A fitter picks one of seven settings on a relay with a small screwdriver. This piece turns a trimmer behind the panel. Depths are behind the panel's front face.
- Panel 1.3 mm thick, hole 5.4 mm.
- Trimmer: hexagon through hole, 2 mm across flats, from 7.7 to 11.2 mm deep.
- Seven ticks at 40° steps, the middle one at the top, begin 3.15 mm from the axis and must stay visible.
- A fixed 60° wedge enters from the right after assembly, 1.3 to 3.1 mm deep, its tip 1.35 mm from the axis. It must retain the piece and stop it at the end ticks.
- A springy nub, 4.55 to 6.75 mm deep, rests 2.3 mm from the axis and can lift 0.3 mm. It stands 80° above the wedge's middle on one dial, 80° below it on the other. It should click between settings.
- The piece goes in from the front. A cover lies 4.5 mm ahead.
- Stop torque 0.1 N m; -20 to 85 °C.
- 400,000 a year, two per relay.

Turning, clicking and stopping all rub, so the dial is acetal. It is injection moulded, with two slides forming the neck.

The head is 6.2 mm across, just inside the ticks, with a raised pointer and a cross slot. A 5.2 mm neck turns in the panel. Behind the panel a groove takes the wedge, which stops the dial coming out. The groove is left filled over 60°. That lug, the 60° wedge and the 240° sweep add up to a full turn, so the lug meets the wedge at each end tick. I estimate about half of yield there at 0.1 N m and room temperature. At 85 °C acetal keeps only about half of its yield strength, which leaves no margin, so the stop is to be tested at 85 °C.

Next comes a 4.4 mm wheel with nine ridges at 40°. They stand midway between settings and lift the nub by about 0.3 mm. Everything behind the head fits through the panel hole. The stem, 1.95 mm across flats, passes right through the trimmer.

The model, in FreeCAD:

```python
"""Selector dial. Behind its collar is a wheel with a ridge for each step"""

import FreeCAD as App
import Part
from FreeCAD import Vector
from math import cos, pi, radians, sin, tan

PLAY = 0.1
EDGE = 0.3
FACE = -60
FACE_WALL = 1.3
INDEX = 40
SEVEN = [90 + INDEX * k for k in range(-3, 4)]
DIAL_D = 6.2
DIAL_H = 1.2
RIM_H = 0.75
ARROW_X = -1
ARROW_W = 3.4
CROSS_L, CROSS_S, CROSS_W, CROSS_EYE = 5, 3.2, 0.9, 1.6
NECK_D = 5.2
COLLAR_T = 1
STEM_AF = 1.95
STEM_L = 11.5
TOOTH_ANGLE = 60
WHEEL_Y = -55.75
WHEEL_D = 4.4
WHEEL_L = 2.8
CLICK_ANGLE = 80

ORIGIN = Vector(0, 0, 0)
Z_AXIS = Vector(0, 0, 1)


def outline(*points, z=0):
    """A polygon where it is drawn, anticlockwise."""
    corners = [Vector(x, y, z) for x, y in points]
    return Part.Face(Part.makePolygon(corners + corners[:1]))


def drafted(points, amount, angle):
    """Extrudes a convex polygon with its walls leaning inward, to leave the mould"""
    inset = amount * tan(radians(angle))
    base = [Vector(x, y, 0) for x, y in points]
    top = []
    for before, corner, after in zip(base[-1:] + base[:-1], base, base[1:] + base[:1]):
        u = (corner - before).normalize()
        v = (after - corner).normalize()
        top.append(corner + (v - u) * (inset / u.cross(v).z) + Vector(0, 0, amount))
    loops = [base[::-1], top]
    for i in range(len(base)):
        loops.append([base[i - 1], base[i], top[i], top[i - 1]])
    faces = [Part.Face(Part.makePolygon(loop + loop[:1])) for loop in loops]
    return Part.Solid(Part.Shell(faces))


def make_dial(height, tip, ticks):
    """z = 0 lies on the panel's front face, and depths run toward -z. A lug in the neck's groove meets the fixed wedge at the end ticks; the stem keys into the trimmer."""
    r, groove, collar = DIAL_D / 2, FACE_WALL - PLAY, WHEEL_Y - FACE - COLLAR_T
    lug = r * tan(radians(360 - max(ticks) + min(ticks) - TOOTH_ANGLE) / 2)

    cross = Part.makeBox(CROSS_W, DIAL_D, height, Vector(-CROSS_W / 2, -DIAL_D / 2, 0))
    bar = Part.makeBox(CROSS_S, CROSS_W, height, Vector(-CROSS_S / 2, -CROSS_W / 2, 0))
    eye = Part.makeBox(CROSS_EYE, CROSS_EYE, height, Vector(-CROSS_EYE / 2, -CROSS_EYE / 2, 0))
    cross = cross.multiFuse([bar, eye.rotated(ORIGIN, Z_AXIS, 45)]).removeSplitter()
    cone_h = height / 2 + 0.6
    cross = cross.common(Part.makeCone(CROSS_EYE - PLAY, CROSS_L / 2, cone_h, Vector(0, 0, height - cone_h)))

    dial = Part.makeCone(r, r - height * tan(radians(1)), height)
    # The head falls away on both sides of the pointer
    slope = outline((ARROW_X, height), (-r - PLAY, height), (-r - PLAY, RIM_H))
    slope = slope.rotated(ORIGIN, Vector(1, 0, 0), 90).translated(Vector(0, -r, 0))
    dial = dial.cut(slope.extrude(Vector(0, 2 * r, 0)))
    arrow = [(-tip, -0.2), (ARROW_X, -ARROW_W / 2), (0, 0), (ARROW_X, ARROW_W / 2), (-tip, 0.2)]
    dial = dial.fuse(drafted(arrow, height, 1)).removeSplitter()
    dial = dial.cut(cross)

    neck_l = collar + COLLAR_T
    neck = Part.makeCylinder(NECK_D / 2, neck_l, Vector(0, 0, -neck_l))
    ring = Part.makeCylinder(r, collar - groove, Vector(0, 0, -collar))
    wedge = outline((0, 0), (-lug, -r), (lug, -r), z=-collar)
    neck = neck.cut(ring.cut(wedge.extrude(Vector(0, 0, collar - groove))))

    corner_r = STEM_AF / 2 / cos(pi / 6)
    hexagon = [(corner_r * cos(radians(a)), corner_r * sin(radians(a))) for a in range(30, 390, 60)]
    stem = outline(*hexagon, z=-STEM_L).extrude(Vector(0, 0, STEM_L))
    stem = stem.makeChamfer(EDGE, [e for e in stem.Edges if e.CenterOfMass.z < EDGE - STEM_L])
    return dial.multiFuse([neck, stem]).removeSplitter()


dial = make_dial(DIAL_H, DIAL_D / 2 - PLAY, SEVEN)

wheel_z = FACE - WHEEL_Y - WHEEL_L
wheel = Part.makeCylinder(WHEEL_D / 2, WHEEL_L, Vector(0, 0, wheel_z))
ridge = outline((0, -PLAY / 2), (0, PLAY / 2), (-0.6, 0.65), (-0.6, -0.65), z=wheel_z)
ridge = ridge.extrude(Vector(0, 0, WHEEL_L)).translated(Vector(NECK_D / 2 - 0.01, 0, 0))
start = CLICK_ANGLE + 180 - SEVEN[0] + INDEX / 2
ridges = [ridge.rotated(ORIGIN, Z_AXIS, start + INDEX * k) for k in range(360 // INDEX)]
wheel = wheel.multiFuse(ridges).removeSplitter()

result = dial.fuse(wheel).removeSplitter()
Part.show(result)
```
